- 5,000 a year, for a 210 mm racing quadcopter.
- The part lies flat under the middle of the 3 mm aluminium main plate, backs the roots of its arms and takes the screw heads. At ±12/−70 a 1.5 thick foot of the nose lies between plate and heads.
- Datum: middle of the four motors; x left, y to the tail, mm.
- M3 screws through both plates: ±10/−37, ±13/36, ±12/−70, ±26.5/22. Heads are 5.7 across.
- 2.2 tapping screws through both: ±18.8/−29, ±18.8/14.
- The main plate has 16 × 11 openings at x 0, y −54, −17, 1 and 19, to be kept open.
- Keep clear: a pillar in front of y −80; 4 mm screw heads at ±28.7/−60.4 and ±35.8/41.7; a tail screw at 0/49.5.
- Load: a hard landing bends a rear arm, 27.8 wide at its root, by 2.2 N m at ±26.5/22.
- Dry, outdoors, close to the ground.

This plate shares the bending where the rear arms join the body. Two loose plates share it by thickness cubed, so 1.5 beside 3 takes 3.4 / 30.4, or 11%: about 0.25 N m. Over an arm's width of 27.8 that is 24 MPa, small for 7075-T6. A thicker plate would help more, but its mass would have to be flown.

It is routed from 1.5 sheet. The outline spreads to x ±31 between y 19 and 26, so it reaches past the rear M3 screws and under the arm roots. It stops at y 42, ahead of the tail screw, and at y −78.5, behind the pillar. At the front it is 34 wide, which leaves the controllers' screw heads free.

M3 holes are 3.2 and tapping-screw holes 2.4, in line with those above. The windows repeat the main plate's, with corners of radius 3 for the cutter.

CAD program (CadQuery, mm):

```python
"""Lower plate."""

import cadquery as cq

CLEAR_2 = 2.4
CLEAR_3 = 3.2
SHEET_T = 1.5
POSTS = [(10, -37), (13, 36)]
SPACERS = [(12, -70), (26.5, 22)]
FLOOR_WINDOWS, FLOOR_WINDOW = (-54, -17, 1, 19), (16, 11)
LOWER_OUTLINE = [(8, -78.5, 4), (17, -74, 4), (17, -46, 10), (22.5, -36, 10), (22.5, 9, 12), (31, 19, 4), (31, 26, 4), (16, 42, 5)]
COVER_BOSSES = [(18.8, -29), (18.8, 14)]


def both(half):
    """An outline from its half at positive x."""
    return [*half, *[(-x, *rest) for x, *rest in reversed(half) if x]]


def pairs(places):
    """Each place on the left and on the right side."""
    return [(side * x, *rest) for x, *rest in places for side in (1, -1)]


corners = both(LOWER_OUTLINE)
plate = cq.Workplane("XY").polyline([(x, y) for x, y, _ in corners]).close().extrude(SHEET_T)
for x, y, r in corners:
    plate = plate.edges(cq.selectors.NearestToPointSelector((x, y, SHEET_T / 2))).fillet(r)

plate = (
    plate.faces(">Z")
    .workplane(origin=(0, 0, SHEET_T))
    .pushPoints(pairs(POSTS + SPACERS))
    .hole(CLEAR_3)
    .faces(">Z")
    .workplane(origin=(0, 0, SHEET_T))
    .pushPoints(pairs(COVER_BOSSES))
    .hole(CLEAR_2)
)

windows = (
    cq.Workplane("XY")
    .pushPoints([(0, y) for y in FLOOR_WINDOWS])
    .rect(*FLOOR_WINDOW)
    .extrude(SHEET_T)
    .edges("|Z")
    .fillet(3)
)

result = plate.cut(windows)
```
